Product leaving a flask's drain tap runs through this tube into a receiver. Heights are measured down from the seam with the tap.

- The tap ends in a borosilicate port, 11 mm outside and 6 mm bore, pointing straight down.
- The tube must enter a receiver neck of 12 mm bore by 30 mm.
- The tap's handle stands beside the tube and reaches 10 mm below the seam when open; the receiver's rim has to stay below it.
- A knock of 5 N sideways at the free end must not break the tube.
- Solvents and hydrochloric acid pass through at −40 to 200 °C.
- Hands and receivers touch the free end, so it may not be sharp.
- Needed: 400 a year.

Handle and receiver set the length: 10 mm for the handle plus 30 mm of entry makes 40 mm, and 51.5 mm leaves 11.5 mm to spare.

The tube is borosilicate, like the port it is fused to. It is cut from stock tube, gathered at the top to thicken it for the seam, and fire-polished at the tip, which rounds the rim.

The lower part is 9 mm outside with a 6 mm bore, leaving 3 mm of play in a 12 mm neck. Towards the top it swells smoothly to 11 mm to match the port. The weakest section lies where the swelling starts, 36 mm above the tip: 5 × 36 / 57 = 3.2 MPa, against the 7 MPa I allow. The bore opens slightly inside the swelling, so the wall stays near 2 mm, then returns to 6 mm at the seam.

The part in build123d (millimetres):

```python
"""Outlet tube. z runs up from the free end; the seam with the tap is at z = OUTLET_L."""

from build123d import *

COCK_Z = 65.5
WALL = 2
OUTLET_WALL = 1.5
FUNNEL_L = 6
OUTLET_D, OUTLET_TOP_D, OUTLET_SWELL_L = 9, 11, 13
STUB_L = 14
STUB_BORE = 6
OUTLET_L = COCK_Z - STUB_L
OUTLET_BORE = OUTLET_D - 2 * OUTLET_WALL


def corner(sketch, r, z):
    return sketch.vertices().sort_by_distance((r, z, 0))[0]


def half_section(corners):
    """A face from the axis out through corners (r, z) and back; a third number rounds that corner."""
    with BuildSketch() as sketch:
        Polygon((0, corners[0][1]), *[c[:2] for c in corners], (0, corners[-1][1]), align=None)
        for r, z, radius in (c for c in corners if len(c) == 3):
            fillet(corner(sketch, r, z), radius)
    return sketch.sketch


OUTLET = [(OUTLET_BORE / 2, 0), (OUTLET_D / 2, 0, 0.6), (OUTLET_D / 2, OUTLET_L - OUTLET_SWELL_L, 30),
          (OUTLET_TOP_D / 2, OUTLET_L - FUNNEL_L, 30), (OUTLET_TOP_D / 2, OUTLET_L)]
OUTLET_ROOM = [(OUTLET_BORE / 2, 0), (OUTLET_BORE / 2, OUTLET_L - OUTLET_SWELL_L, 30),
               (OUTLET_TOP_D / 2 - WALL, OUTLET_L - FUNNEL_L, 15), (STUB_BORE / 2, OUTLET_L)]
outside = OUTLET
room = OUTLET_ROOM

with BuildPart() as part:
    with BuildSketch(Plane.XZ):
        add(half_section(outside))
        if room:
            add(half_section(room), mode=Mode.SUBTRACT)
    revolve()

result = part.part
```
